Design the upper housing of a window cleaning robot. Datum: middle of the robot, y toward the rear, z up from the glass. The left wall is the one at -x.

- It stands on the chassis rim at z 17.5, 229 mm square with R12 corners. Eight 2.9 x 9.5 screws come up through towers at (±98.5, ±50) and (±50, ±98.5), tower tops at z 43.
- Inside, the fan cover reaches z 55 at the middle. The track motors reach z 52, and x ±106 at z 40. Clips for the leads over the tracks, at y 0 from x ±52 to ±78, reach z 56. The water tank, x -100 to -19 and y -92 to -56, reaches z 50.8.
- A centre band 75 wide lies along y with its underside at z 58.5. Its circuit board, 32 wide from y -104 to -68, hangs 1.2 below that.
- Strap screws at (±6, -59) and (±6, 88): each pair pulls 65 N up and about 230 N lengthwise.
- End walls: spray heads 80.8 wide at the rim, 64 wide at 25.6 up. Rear wall: rope niche 27 wide at x -68, up to z 32.
- Filler in the left wall at y -82, z 39, hole 12. Speaker 20 across at (-89, 85). M8 supply socket at (80, 102.4), its plug ring needing 12.
- Fan air leaves at both sides.
- The housing holds down three things: the battery by its foam cushion, 22 x 20 at (29, -78.5), top at z 52, to be squeezed by 1; the pump's round rubber cradle, 20 across, its axis along y at x 67.5 and z 32, from y -100 to -86; and the rope's pin at (-68, 105.5), top of its head at z 34.

Splashed with soapy water. 50,000 a year.

One injection moulding in ABS with 2.4 mm walls takes in all these openings. The walls lean in 6.5°, so the shell draws easily from a mould parted at the rim. The doors for spray heads and rope are open toward the rim and need no slides. Only the exhaust slots, 35 x 2.4 mm in each side, and the filler hole do.

The top is at 60.5 and falls away at both sides on a 100 mm radius, which still clears the motors. A channel 75.6 wide with its floor at 58.5 takes the band. The floor's underside is at 56.1, 1.1 mm over the fan cover.

The opening for the circuit board weakens the roof just ahead of the front strap screws. Two ribs, 1.8 thick and 4.5 deep, run across the channel 5 mm either side of those screws and carry their pull to the sides. The sprue enters mid-channel and is drilled out to 5 mm, where the band hides the hole. The supply socket stands in a 12 mm well, so the plug's ring can screw on. A blind well would hold soapy water 7 mm deep round the socket when the robot lies level, so a slot 3 mm wide, open at the top and cut down to the well's floor at z 40, drains it out through the rear wall. The slot draws upward and needs no slide.

CAD program (CadQuery, mm):

```python
"""Shell."""

from math import cos, hypot, radians, sin, sqrt, tan
import cadquery as cq

DRAFT = 1
RIB_DRAFT = 0.5
WALL = 2.4
RIB = 1.4
PLAY = 0.2
GATE_SUNK = 0.6  # room for the scar of a gate
SPRUE_HOLE = 5
SCREW_PILOT = 2.2
SCREW_CLEAR = 3.2
SCREW_BOSS = 6
WIDTH, HEIGHT = 229, 69
RIM_Z = 17.5
TOP_Z = 60.5
RIM_HALF, RIM_R, TOP_R = WIDTH / 2, 12, 21
LEAN = 6.5
CROWN_X, CROWN_R = 64, 100
BEVEL = 2.2
SLOT_Y, SLOT_Z, SLOT_L, SLOT_H = -40, 41, 35, 2.4  # exhaust
SCOOP_L, SCOOP_H, SCOOP_DEEP = 66, 4, 1.2
NOTCH_X, NOTCH_Y, NOTCH_Z, NOTCH_W, NOTCH_R = 80, 95, 47, 18.5, 2
SOCKET_Y, SOCKET_Z, SOCKET_WELL = 102.4, 40, 12  # the supply socket stands in a well in the floor of the notch
SOCKET_DRAIN = 3  # width of the slot that drains the well, at its floor
SPEAKER_AT = (-89, 85)
GRILLE_PITCH, GRILLE_W, GRILLE_L = 2.2, 1.1, (4, 8, 11, 8, 4)
SPEAKER_Z, SPEAKER_D, SPEAKER_OPEN = 50.5, 20, 17
FILLER_Y, FILLER_Z, FILLER_HOLE = -82, 39, 12  # filler in the left wall
FILLER_CAP_D = 14.4
FILLER_CAP_T = 1
FILLER_TAB = 12
ROPE_AT, ROPE_R, ROPE_H = (-68, 105.5), 10.5, 11  # a channel leads a rope of up to 7 round its pin and out again
ROPE_PIN_HEAD = (8, 2)
ROPE_WALL = 3
ROPE_ROOF = 3.5
NICHE_DRAFT = 3
TOWER_FAR = 98.5
TOWER_NEAR = 50
TOWER_Z = 43
BAND_HALF = 37.5
BAND_Z = 58.5
SEAM = 0.3
CHANNEL_RAMP = 55
BAND_GATE_Y = -20
STRAP_POST_X = 6
STRAP_POST_Y = (-59, 88)
ROOF_RIB_W, ROOF_RIB_H, ROOF_RIB_PITCH = 1.8, 4.5, 10  # two ribs beside the front screws carry the strap's pull across the shell's roof
HEAD_BASE = 40.4
HEAD_TOP = 32
HEAD_H = 25.6
HEAD_R = 5
PUMP_X = 67.5
PUMP_Z = 32
CRADLE_Y = -93
CRADLE_W = 20
CRADLE_L = 14
CRADLE_RIB_X = 4.5
BATTERY_AT = (12, -78.5)
BATTERY = (56, 25, 30)
LINER_GAP = 1.5
CUSHION, CUSHION_X, CUSHION_GAP = (22, 20, 3), 29, 2
KEY_BOARD_W = 32
KEY_BOARD_Y = (-104, -68)
JACK_THREAD = 8
JACK_FLAT = 3.6
ROOF_RIB_Z = BAND_Z - WALL - ROOF_RIB_H
BATTERY_Z = RIM_Z + LINER_GAP
ROPE_TOP = RIM_Z + ROPE_H + ROPE_ROOF


def four(x, y):
    return [(x, y), (-x, y), (-x, -y), (x, -y)]


def half_width(z):
    """How far the leaning wall stands from the middle at height z."""
    return RIM_HALF - (z - RIM_Z) * tan(radians(LEAN))


TOWERS = four(TOWER_FAR, TOWER_NEAR) + four(TOWER_NEAR, TOWER_FAR)
STRAP_POSTS = [(s * STRAP_POST_X, y) for y in STRAP_POST_Y for s in (-1, 1)]
FILLER_MOUTH = cq.Plane((-half_width(FILLER_Z), FILLER_Y, FILLER_Z), xDir=(0, 0, 1), normal=(-1, 0, 0))


def boss(spots, root, tip, d, draft=RIB_DRAFT):
    """Round posts from root to tip, d across at the tip."""
    high = abs(tip - root)
    foot, way = cq.Vector(0, 0, root), cq.Vector(0, 0, 1 if tip > root else -1)
    if draft:
        post = cq.Solid.makeCone(d / 2 + high * tan(radians(draft)), d / 2, high, foot, way)
    else:
        post = cq.Solid.makeCylinder(d / 2, high, foot, way)
    return cq.Workplane("XY").pushPoints(spots).eachpoint(lambda loc: post.moved(loc))


def bore(spots, mouth, floor, d, draft=0):
    """Cored holes from mouth to floor, d across at the floor."""
    return boss(spots, mouth, floor, d, draft)


def drafted(outline, root, tip, draft=DRAFT):
    """The outline, which lies at z = 0, drawn from root to tip, narrowing by the draft."""
    body = cq.Workplane("XY").placeSketch(outline).extrude(abs(tip - root), taper=draft)
    if tip < root:
        body = body.mirror("XY")
    return body.translate((0, 0, root))


def oblong(wide, long, radius=0, at=((0, 0),)):
    """Rectangles about the given middles."""
    outline = cq.Sketch().push(list(at)).rect(wide, long).reset()
    return outline.vertices().fillet(radius).reset() if radius else outline


def lean(high, angle=DRAFT):
    return high * tan(radians(angle))


def flatted(d, flat):
    """A round with a flat toward +x."""
    return cq.Sketch().circle(d / 2).push([(flat + d / 2, 0)]).rect(d, d, mode="s").reset()


def skin(inset=0):
    """The body inside the leaning walls and the crowned top; with inset, a smaller one that runs out below the rim."""
    sections = []
    for z in (RIM_Z - inset, TOP_Z + 1):
        side = 2 * (half_width(z) - inset)
        radius = RIM_R + (TOP_R - RIM_R) * (z - RIM_Z) / (TOP_Z - RIM_Z) - inset
        sections.append(oblong(side, side, radius).moved(cq.Location(cq.Vector(0, 0, z))))
    crown = (
        cq.Workplane("XZ", origin=(0, WIDTH, TOP_Z - CROWN_R))
        .slot2D(2 * (CROWN_X + CROWN_R - inset), 2 * (CROWN_R - inset))
        .extrude(2 * WIDTH)
    )
    body = cq.Workplane("XY").placeSketch(*sections).loft(ruled=True).intersect(crown)
    shoulder = body.edges().filter(
        lambda e: e.BoundingBox().zmin > SLOT_Z - 1
        and not (e.geomType() == "LINE" and e.Length() > WIDTH / 2 and abs(abs(e.Center().x) - CROWN_X) < 1)
    )
    return shoulder.fillet(2 * WALL - inset) if inset else shoulder.chamfer(BEVEL)


def head_outline(grow=0, below=0):
    """The trapezoid of a spray head, grown on its three upper sides."""
    slant = (HEAD_BASE - HEAD_TOP) / HEAD_H
    edge = lambda y: HEAD_BASE + grow * hypot(1, slant) - slant * y
    low, high = edge(-below), edge(HEAD_H + grow)
    return (
        cq.Sketch()
        .polygon([(-low, -below), (low, -below), (high, HEAD_H + grow), (-high, HEAD_H + grow), (-low, -below)])
        .vertices(">Y")
        .fillet(HEAD_R + grow)
        .reset()
    )


def wall_doors():
    """The openings for the two spray heads and the rope, all open toward the rim."""
    doors = drafted(
        oblong(2 * (ROPE_R + ROPE_WALL + PLAY + lean(2, NICHE_DRAFT)), 16, at=[(ROPE_AT[0], RIM_HALF)]),
        RIM_Z - 2, ROPE_TOP + PLAY, NICHE_DRAFT,
    )
    for side in (-1, 1):
        doors = doors.union(
            cq.Workplane("XZ", origin=(0, side * RIM_HALF + 8, RIM_Z))
            .placeSketch(head_outline(PLAY, below=2))
            .extrude(16)
        )
    return doors


def exhaust_slot():
    """The slot in the right wall, with the shallow scoop round it."""
    wall_x = half_width(SLOT_Z)
    near, far = SLOT_Y - SCOOP_L / 2 - 3, SLOT_Y + SCOOP_L / 2 + 3
    return (
        cq.Workplane("XY", origin=(0, 0, SLOT_Z - SCOOP_H / 2))
        .moveTo(wall_x + 0.3, near)
        .threePointArc((wall_x - SCOOP_DEEP, SLOT_Y), (wall_x + 0.3, far))
        .lineTo(wall_x + 3, far)
        .lineTo(wall_x + 3, near)
        .close()
        .extrude(SCOOP_H)
        .union(cq.Workplane("XY").box(6, SLOT_L, SLOT_H).translate((wall_x - 1, SLOT_Y, SLOT_Z)))
    )


def notch_outline(grow=0):
    return oblong(NOTCH_W + 2 * grow, 30 + 2 * grow, NOTCH_R + grow, [(NOTCH_X, NOTCH_Y + 15)])


LEANING = cq.Plane((0, 0, 0), xDir=(0, 1, 0), normal=(sin(radians(LEAN)), 0, cos(radians(LEAN))))  # the wall, seen from the filler's mouth


def filler_cap(play=0):
    """The cap of the filler plug with its tab; with play, its recess, which leaves room for a nail."""
    tab = (
        cq.Workplane("XY", origin=(-FILLER_TAB / 2, 0, -3))
        .slot2D(FILLER_TAB + 22 * play, 6 + 2 * play)
        .extrude(6)
    )
    slab = cq.Workplane(LEANING).workplane(offset=-FILLER_CAP_T).rect(60, 60).extrude(FILLER_CAP_T + play)
    return (
        cq.Workplane("XY", origin=(0, 0, -3))
        .circle(FILLER_CAP_D / 2 + play)
        .extrude(6)
        .union(tab)
        .intersect(slab)
    )


# coves where the floor of the band's channel meets the walls
cove_plane = cq.Workplane("YZ", origin=(-BAND_HALF - SEAM, 0, BAND_Z - WALL + 0.1))
coves = cove_plane.rect(WIDTH, 2 * WALL).extrude(2 * (BAND_HALF + SEAM)).cut(
    cq.Workplane("YZ", origin=(-BAND_HALF - SEAM, 0, BAND_Z - 3 * WALL + 0.1))
    .rect(2 * (half_width(BAND_Z - 2 * WALL) - WALL + 0.1), 4 * WALL)
    .extrude(2 * (BAND_HALF + SEAM))
    .edges("|X")
    .fillet(WALL)
)
rib_roots = cq.selectors.BoxSelector(
    (-BAND_HALF - 0.5, STRAP_POST_Y[0] - ROOF_RIB_PITCH / 2 - ROOF_RIB_W, BAND_Z - WALL - 0.01),
    (BAND_HALF + 0.5, STRAP_POST_Y[0] + ROOF_RIB_PITCH / 2 + ROOF_RIB_W, BAND_Z - WALL + 0.01),
)

room = (
    skin(WALL)
    .cut(drafted(oblong(2 * (BAND_HALF + SEAM + 1 + lean(TOP_Z - BAND_Z + WALL, CHANNEL_RAMP)), 2 * WIDTH), TOP_Z, BAND_Z - WALL, CHANNEL_RAMP))  # floor of the band's channel
    .cut(coves)
    .cut(drafted(oblong(2 * BAND_HALF, ROOF_RIB_W, at=[(0, STRAP_POST_Y[0] + s * ROOF_RIB_PITCH / 2) for s in (-1, 1)]), BAND_Z - WALL, ROOF_RIB_Z, RIB_DRAFT))  # ribs under the strap
    .edges(rib_roots)
    .fillet(WALL / 4)
    .cut(drafted(notch_outline(WALL + 0.2), TOP_Z, NOTCH_Z - WALL))
    .cut(boss([(NOTCH_X, SOCKET_Y)], NOTCH_Z, SOCKET_Z - WALL, SOCKET_WELL + 2 * WALL - 0.4, DRAFT))
    .cut(boss(TOWERS, TOP_Z, TOWER_Z, SCREW_BOSS - 0.4))
)
for x, y in TOWERS:  # pilot holes, cored up to the roof
    roof = TOP_Z - WALL if abs(x) < CROWN_X else TOP_Z - CROWN_R + sqrt((CROWN_R - WALL) ** 2 - (abs(x) - CROWN_X) ** 2)
    room = room.union(boss([(x, y)], TOWER_Z, roof - 0.3, SCREW_PILOT - 0.15))
room = (
    room
    .cut(boss([SPEAKER_AT], TOP_Z, SPEAKER_Z, SPEAKER_D))  # seat of the speaker
    .cut(drafted(oblong(RIB + 0.2, CUSHION[1], at=[(CUSHION_X + s * 6, BATTERY_AT[1]) for s in (-1, 1)]), BAND_Z, BATTERY_Z + BATTERY[2] + CUSHION_GAP, RIB_DRAFT))  # ribs over the battery
    .cut(drafted(oblong(RIB + 0.5, CRADLE_L - 2, at=[(PUMP_X + s * CRADLE_RIB_X, CRADLE_Y) for s in (-1, 1)]), TOP_Z, PUMP_Z + sqrt(CRADLE_W**2 / 4 - CRADLE_RIB_X**2) - PLAY, 0.7))  # ribs on the pump's cradle
    .cut(drafted(oblong(2.2, 12, at=[(ROPE_AT[0], ROPE_AT[1] + 3)]), TOP_Z, ROPE_TOP + ROPE_PIN_HEAD[1] + PLAY, 0.7))  # rib over the head of the rope's pin
)

horn = boss([SPEAKER_AT], SPEAKER_Z, TOP_Z, SPEAKER_OPEN).intersect(skin(WALL - 0.4))

grille = cq.Workplane("XY", origin=(SPEAKER_AT[0], SPEAKER_AT[1], SPEAKER_Z))
for k, long in enumerate(GRILLE_L):
    grille = grille.moveTo((k - 2) * GRILLE_PITCH, 0).slot2D(long, GRILLE_W, 90)
grille = grille.extrude(TOP_Z - SPEAKER_Z)

shell = (
    skin()
    .cut(room)
    .cut(horn)
    .cut(drafted(oblong(2 * (BAND_HALF + SEAM), 2 * WIDTH), BAND_Z, HEIGHT, 0))  # channel for the band
    .cut(drafted(notch_outline(0.3), TOP_Z + 1, NOTCH_Z))
    .cut(bore([(NOTCH_X, SOCKET_Y)], NOTCH_Z, SOCKET_Z, SOCKET_WELL, DRAFT))  # takes the screw ring of the plug
    .cut(drafted(oblong(SOCKET_DRAIN + 2 * lean(NOTCH_Z - SOCKET_Z), SOCKET_WELL, at=[(NOTCH_X, SOCKET_Y + SOCKET_WELL / 2)]), NOTCH_Z, SOCKET_Z))  # drains the well through the rear wall
    .cut(drafted(flatted(JACK_THREAD + PLAY, JACK_FLAT + PLAY / 2), SOCKET_Z, SOCKET_Z - WALL, 0).translate((NOTCH_X, SOCKET_Y, 0)))  # DC socket M8 x 0.75 with one flat
    .cut(wall_doors())
    .cut(exhaust_slot())
    .cut(exhaust_slot().mirror("YZ"))
    .cut(cq.Workplane(FILLER_MOUTH).cylinder(10, FILLER_HOLE / 2))
    .cut(cq.Workplane(obj=filler_cap(PLAY).val().moved(FILLER_MOUTH.location)))
    .cut(grille)
    .cut(drafted(oblong(KEY_BOARD_W + 2, KEY_BOARD_Y[1] - KEY_BOARD_Y[0] + 2, 2, [(0, sum(KEY_BOARD_Y) / 2)]), BAND_Z, BAND_Z - WALL, 0))
    .cut(bore(STRAP_POSTS, BAND_Z, BAND_Z - WALL, SCREW_CLEAR))
    .cut(bore([(0, 0)], BAND_Z, BAND_Z - WALL, SPRUE_HOLE))  # the sprue is drilled out, under the band
    .cut(drafted(oblong(5, 7, 1, [(BAND_HALF + SEAM - 2.5, BAND_GATE_Y)]), BAND_Z, BAND_Z - GATE_SUNK, 0))  # under the band's gate
)

result = shell
```
